Inside each hanging rotor of a survey drone, this part carries the motor's bell in two 688 bearings (8 mm bore, 5 mm wide, inner ring 10.6 mm across). Taking the lower bearing's underside as zero and up as positive, the bearings fill 0 to 5 and 18.5 to 23.5 mm, a preload washer 0.4 mm high and a 6 mm DIN 6799 clip lie above, and nothing may rise past 27.2. The bell's 8 mm bore is pressed on from -1 to -10, and a strap that ties the blades is centred by its 6 mm hole from -20 to -22; lift pushes the bell up with 44 N, uneven blades may push the strap sideways with 120 N, drive torque bypasses the part, and 60,000 are needed a year.

Lift pushes upward, so the shaft needs a shoulder under the lower bearing. A collar 1 mm thick and 10.5 mm across bears on the inner ring only; 44 N on its 36 mm² is about 1 MPa. The clip at the top has only the preload and the rotor's own weight to hold, so a narrow groove, 6 mm at its floor, is enough.

The bell's seat is ground to 8.025 mm for a press fit over 8.5 mm. Below it the shaft steps down through a short cone to a 5.95 mm nose that centres the strap. A side load of 120 N acts 9 mm below the cone, so the nose bends with 1.08 N m, or about 52 MPa.

Bearing seats and nose must run true to each other. The shaft is turned with stock from 420 stainless, hardened, then ground. A grinding wheel can't cut a sharp corner, and the radius it leaves could hold the bearing or the bell off the collar. So the seat on each side of the collar has a relief 0.5 mm wide and 0.2 mm deep; the strap's 120 N bends the 7.6 mm left there with at most 2.6 N m, or about 60 MPa.

CAD program (CadQuery, mm):

```python
"""Motor shaft. z = 0 is the motor's mounting face, 22 mm above the lower bearing's underside; z points up."""

import cadquery as cq

PILOT_H = 1.5
SHAFT_D = 8
LOW_BEARING = -22
CAP_TOP = -23
CAP_FACE = -28
NOSE_D = 6
COLLAR_D = 10.5
RELIEF_W, RELIEF_T = 0.5, 0.2  # width and depth; the grinding wheel runs out here, on each side of the collar
SHIM_T, CLIP_D, CLIP_T, SHAFT_TOP, SHAFT_END = 0.4, 6, 0.7, 4.5, -44.5
HUB_T = 4
HUB_Z = CAP_FACE - HUB_T


def turned(profile):
    """Revolves a profile of (diameter, place along the axis)."""
    points = [(d / 2, h) for d, h in profile]
    return cq.Workplane("XZ").polyline(points).close().revolve(360, (0, 0), (0, 1))


CLIP_AT = PILOT_H + SHIM_T
SHAFT_PRESS, SHAFT_PILOT, SHAFT_CONE = SHAFT_D + 0.025, NOSE_D - 0.05, HUB_Z - 2

groove = CLIP_AT + CLIP_T + 0.05
shaft = turned([
    (0, SHAFT_END), (SHAFT_PILOT - 1, SHAFT_END), (SHAFT_PILOT, SHAFT_END + 0.5),
    (SHAFT_PILOT, SHAFT_CONE), (SHAFT_PRESS, HUB_Z), (SHAFT_PRESS, CAP_TOP - RELIEF_W),
    (SHAFT_PRESS - 2 * RELIEF_T, CAP_TOP - RELIEF_W), (SHAFT_PRESS - 2 * RELIEF_T, CAP_TOP),
    (COLLAR_D, CAP_TOP), (COLLAR_D, LOW_BEARING), (SHAFT_D - 2 * RELIEF_T, LOW_BEARING),
    (SHAFT_D - 2 * RELIEF_T, LOW_BEARING + RELIEF_W), (SHAFT_D, LOW_BEARING + RELIEF_W),
    (SHAFT_D, CLIP_AT), (CLIP_D, CLIP_AT), (CLIP_D, groove), (SHAFT_D, groove),
    (SHAFT_D, SHAFT_TOP - 0.5), (SHAFT_D - 1, SHAFT_TOP), (0, SHAFT_TOP),
])

result = shaft
```
